A fibre light guide plugs into the top of an upright stem on a portable gauge, and an adapter has to centre it there. The stem's top face is the datum: below it is an 11 mm H7 bore 17 mm deep, with an M3 set screw from the front at 11 mm depth; the guide's ferrule is 7 mm across and 36 mm long under an 11 mm shoulder, and its tip must sit 11 mm below the datum, on the bore's axis. A tug on the guide may reach 5 N sideways, 51 mm above the datum. Users unplug it near water; 20 are needed yearly.

The ferrule decides the height. It is 36 mm long and its tip belongs 11 mm below the stem's face, so its shoulder must rest 25 mm above, and that is the height of the head. The spigot goes 16 mm down, 1 mm short of the bore's floor, so the shoulder seats first.

I turn it from aluminium and anodise it black, because light leaves the fibres inside it. Spigot and 7 mm bore are cut in one holding, which keeps the fibres on the stem's axis. The spigot is 10.97 mm for an easy fit in the 11 mm bore, with a wall of 2 mm. The 5 N tug makes 255 N mm at the stem's face, about 2.4 MPa there.

The head is 14 mm across. Its 3.5 mm wall gives an M3 cross thread, 18 mm up, enough turns to hold the ferrule. A 0.5 mm lead-in at the top helps the user find the hole.

The model, in FreeCAD:

```python
"""Guide sleeve."""

import FreeCAD as App
import Part
from FreeCAD import Vector

PLAY = 0.03  # comes off every shaft that slides in an H7 bore
BREAK = 0.5  # edge chamfers and lead-ins
SLEEVE_D = 14
SLEEVE_H = 25
SLEEVE_SCREW_Z = 18
SLEEVE_SPIGOT_D = 11
SLEEVE_SPIGOT_L = 16
FERRULE_D = 7


def half_section(outside, inside):
    """Outside and bore of a round piece, both as (diameter, z) from the lower end up."""
    return [Vector(d / 2, 0, z) for d, z in outside + inside[::-1]]


SLEEVE_OUTSIDE = [
    (SLEEVE_SPIGOT_D - 1, -SLEEVE_SPIGOT_L),
    (SLEEVE_SPIGOT_D - PLAY, BREAK - SLEEVE_SPIGOT_L),
    (SLEEVE_SPIGOT_D - PLAY, 0),
    (SLEEVE_D, 0),
    (SLEEVE_D, SLEEVE_H - BREAK),
    (SLEEVE_D - 1, SLEEVE_H),
]
SLEEVE_INSIDE = [
    (FERRULE_D, -SLEEVE_SPIGOT_L),
    (FERRULE_D, SLEEVE_H - BREAK),
    (FERRULE_D + 1, SLEEVE_H),
]

points = half_section(SLEEVE_OUTSIDE, SLEEVE_INSIDE)
profile = Part.Face(Part.makePolygon(points + points[:1]))
sleeve = profile.revolve(Vector(0, 0, 0), Vector(0, 0, 1), 360)

screw_hole = Part.makeCylinder(3 / 2, SLEEVE_D / 2, Vector(0, -SLEEVE_D / 2, SLEEVE_SCREW_Z), Vector(0, 1, 0))
sleeve = sleeve.cut(screw_hole)

result = sleeve
Part.show(result)
```
